- Joins two AAA cells in series at one end of a toy's battery box.
- Datum: the end wall of the box, midway between the cell axes, which are 11 mm apart.
- Slot along the wall: 0.8 mm deep and 20.8 mm wide with 0.3 mm corner radii. Its lips cover 1.3 mm at each side. The floor lies 5.15 mm below the cell axes, and the door 11.4 mm above the floor.
- The floor, 1.6 mm thick, has an opening of 3.1 × 0.8 mm in the middle of the slot.
- The cells' flat ends stop 1.85 mm from the wall. A plus nub stands out at least 0.8 mm and must make contact; the flat end of a reversed cell must not.
- On the minus side a conical spring is soldered on, 4.7 mm inside its wide end, pressing with 3.3 N.
- Current up to 0.27 A; damp hands; 60,000 a year.

The spring gives the pressure, so the plate itself needn't flex. Plain DC01 steel, 0.4 mm thick, is enough; nickel plating keeps it from rusting and takes solder. One stamping die blanks and dimples it.

The plate is 20.2 mm wide, so it lies flat between the slot's round corners, with the lips over its edges. At 9.8 mm high it stays clear of the door.

Two dimples, 1.0 mm high, lie on the cell axes. The spring holds the plate against the wall, so they reach 1.4 mm from it. The shortest plus nub comes to 1.85 - 0.8 = 1.05 mm, so it always touches; a flat end stops at 1.85 and misses by 0.45 mm. The other dimple is 4.4 mm across at its root and centres the 4.7 mm spring for soldering.

A tab 2.8 mm wide goes through the floor and is then bent aside by 35°, which locks the plate in without screws or glue.

The model, in CadQuery:

```python
"""Bridge contact."""

import math
import cadquery as cq

CELL_D = 10.3
CELL_PITCH = 11
BAY_FLOOR = 7.4
CELL_Y = BAY_FLOOR + CELL_D / 2
CONTACT_T, CONTACT_W, CONTACT_H, CONTACT_CORNER, DIMPLE = 0.4, 9.2, 9.8, 0.6, (2.4, 1.0)
TAIL_W, TAIL_RUN, TAIL_BEND, TAIL_LEG = 2.8, 0.95, 35, 5  # a tab goes through the floor and is bent aside; it is the same as on the box's two single contacts, which take a lead in its hole; this one has no lead
TAIL_HOLE, TAIL_HOLE_AT = 1.0, 1.4  # from its end
TAIL_FLAT = TAIL_RUN + math.radians(TAIL_BEND) * 1.5 * CONTACT_T + TAIL_LEG


def contact_plate(cells, tail):
    """The outline of a plate with a tab of that length, and its dimples; y points out of the box."""
    half, low = (CONTACT_W + (cells - 1) * CELL_PITCH) / 2, BAY_FLOOR - CELL_Y
    right = [(TAIL_W / 2, low - tail), (TAIL_W / 2, low), (half, low), (half, low + CONTACT_H)]
    return [*right, *[(-x, y) for x, y in reversed(right)]], [((k - (cells - 1) / 2) * CELL_PITCH, 0) for k in range(cells)]


def tail_hole(bend):
    """The place of the hole, on the outer face of a tab that is bent so far; its z points through the tab."""
    end, r = BAY_FLOOR - CELL_Y - TAIL_RUN, 2 * CONTACT_T
    along = TAIL_HOLE_AT - TAIL_LEG - math.radians(TAIL_BEND - bend) * 1.5 * CONTACT_T
    return cq.Location((0, end, r), (1, 0, 0), -bend) * cq.Location((0, along, -r))


cells = 2
folded = True

outline, dimples = contact_plate(cells, TAIL_RUN if folded else TAIL_FLAT)
t, top, high = CONTACT_T, DIMPLE[0] / 2, DIMPLE[1]

plate = cq.Workplane("XY").polyline(outline).close().extrude(t).edges("|Z and >Y").fillet(CONTACT_CORNER)

cones = cq.Workplane("XY").pushPoints(dimples).eachpoint(cq.Solid.makeCone(top + high, top, high))
plate = plate.union(cones.translate((0, 0, t))).cut(cones)

if folded:
    tail = (
        cq.Workplane("XZ", origin=(0, outline[0][1], t / 2))
        .rect(TAIL_W, t)
        .revolve(TAIL_BEND, (0, 1.5 * t, 0), (-1, 1.5 * t, 0))
        .faces("<Y")
        .workplane(centerOption="CenterOfMass")
        .rect(TAIL_W, t)
        .extrude(TAIL_LEG)
    )
    plate = plate.union(tail)

hole = cq.Workplane(cq.Plane(tail_hole(TAIL_BEND * folded))).circle(TAIL_HOLE / 2).extrude(1, both=True)

result = plate.cut(hole)
```
